A small steering servo needs a cover under its electronics. Sizes in millimetres from the centre of the bottom face, z up, lead at -x.
- It meets the case at z 7.5, outline 31 x 16.5. The case has a rebate there, 0.6 wide and 0.7 high, inside its outer wall. Its four screw columns, which reach 1.75 inward from the screws, end level with the top of the rebate, at z 8.2.
- Four 1.6 screws at (±13.5, ±6.25) clamp it. Their heads, 2.5 across and 0.9 high, bear at z 1.2 and must not stand out below.
- Circuit board 27.6 x 13.4, its corners cut out 3 x 3, underside at z 1.8, with a 1.2 thick foam pad that must be squeezed to 0.8. The board's posts come within 1.3 of the outer faces.
- Soft lead relief in the end wall at x -15.5: neck 5.2 wide and 2.6 high, centred at z 6.4, to be squeezed about 15% against the case's flat rim.
- Dry use; 50,000 a year.

It is a shallow tray, moulded in PA6-GF30 so that it stays stiff under four screw heads.

The pad sets the floor: board at z 1.8, less 0.8 mm of squeezed foam, leaves a floor 1 mm thick. The walls are 1.2 mm, which keeps them clear of the posts.

At the corners I recess the outside 3.4 mm square and 1.2 mm deep, so the heads end 0.3 mm above the bottom face. Each head bears on a solid column, 7 mm high, that meets the case's own column. The floor inside rises round each recess to keep 0.9 mm of plastic there.

A lip 0.7 mm high goes into the case's rebate with 0.1 mm of play. It locates the cover.

The notch for the relief starts at z 5.3. Up to the seam that leaves 2.2 mm for a 2.6 mm neck, which is the 15% squeeze. The notch is open at the top, so the lead is laid in, not threaded through.

CAD program (CadQuery, mm):

```python
"""Bottom cover. Origin: the middle of the bottom face."""

import math
import cadquery as cq

CASE_L = 31
CASE_W = 16.5
CORNER_R, DRAFT = 0.7, 0.6
LOW_SEAM_Z = 7.5
RIM_R = 0.2
SCREW_X, SCREW_Y, NOTCH, NOTCH_H = 13.5, 6.25, 3.4, 1.2
WALL, BASE_T, RIB, CORE_R, ROOT_R = 1.2, 1, 0.9, 0.5, 0.3  # the radii round the inside corners
COLUMN_R = 1.75
CLEAR_D = 1.8
LAP = 0.6
LAP_H = 0.7
LIP_PLAY = 0.1
FIT, LEAD_IN = 0.05, 0.3
LEAD_Z = 6.4
NECK_W = 5.2
LEAD_NOTCH_Z = 2 * LEAD_Z - LOW_SEAM_Z  # notch and rim squeeze the neck by 15%


def case_outline(z, inset=0):
    outline = (
        cq.Sketch()
        .rect(CASE_L - 2 * inset, CASE_W - 2 * inset)
        .vertices()
        .fillet(max(CORNER_R - inset, LEAD_IN))
        .reset()
    )
    return outline.moved(cq.Location((0, 0, z)))


def corner_squares(z, reach):
    """Four squares that cover the corners of the case, each rounded at reach about its screw."""
    size = 2 * (NOTCH + reach)
    squares = (
        cq.Sketch()
        .rarray(2 * (SCREW_X + NOTCH), 2 * (SCREW_Y + NOTCH), 2, 2)
        .rect(size, size)
        .reset()
        .vertices()
        .fillet(reach)
        .reset()
    )
    return squares.moved(cq.Location((0, 0, z)))


def room_outline(z, inset=0, column=COLUMN_R, core=CORE_R):
    """The inside of the case, between the walls and the four screw columns."""
    outline = (
        cq.Sketch()
        .rect(CASE_L - 2 * (WALL + inset), CASE_W - 2 * (WALL + inset))
        .face(corner_squares(0, column + inset), mode="s")
        .vertices("<X or >X or <Y or >Y")
        .fillet(core)
        .reset()
    )
    return outline.moved(cq.Location((0, 0, z)))


def on_rim(edge):
    """Whether the edge runs along the outside of a screw recess's roof."""
    c = edge.Center()
    return abs(c.z - NOTCH_H) < FIT and (
        CASE_L / 2 - abs(c.x) < CORNER_R or CASE_W / 2 - abs(c.y) < CORNER_R
    )


top, notch_r = LOW_SEAM_Z + LAP_H, NOTCH - (CASE_L / 2 - SCREW_X)
slope = math.tan(math.radians(DRAFT))

# recesses for the screw heads
recesses = cq.Workplane().placeSketch(corner_squares(0, notch_r)).extrude(NOTCH_H)
cover = (
    cq.Workplane()
    .placeSketch(case_outline(0, LOW_SEAM_Z * slope), case_outline(LOW_SEAM_Z))
    .loft(ruled=True)
    .cut(recesses)
)
cover = cover.faces("<Z").edges().fillet(ROOT_R)
cover = cover.edges().filter(on_rim).fillet(RIM_R)

lip = cq.Workplane().placeSketch(case_outline(LOW_SEAM_Z, LAP + LIP_PLAY)).extrude(LAP_H)
cover = cover.union(lip)

step = NOTCH_H + RIB  # the floor rises round each recess
inset = (top - step) * slope
room = (
    cq.Workplane()
    .placeSketch(room_outline(step, inset, core=CORE_R - inset), room_outline(top))
    .loft(ruled=True)
)
floor = (
    cq.Workplane()
    .placeSketch(room_outline(step, inset, notch_r + RIB))
    .extrude(BASE_T - step)
    .faces("<Z")
    .edges()
    .fillet(ROOT_R)
)
cover = cover.cut(room).cut(floor)

# notch for the strain relief
lead_notch = cq.Workplane(origin=(-CASE_L / 2, 0, LEAD_NOTCH_Z)).box(
    3 * WALL, NECK_W, top, centered=(True, True, False)
)
screw_holes = (
    cq.Workplane()
    .rarray(2 * SCREW_X, 2 * SCREW_Y, 2, 2)
    .circle(CLEAR_D / 2)
    .extrude(top)
)

result = cover.cut(lead_notch).cut(screw_holes)
```
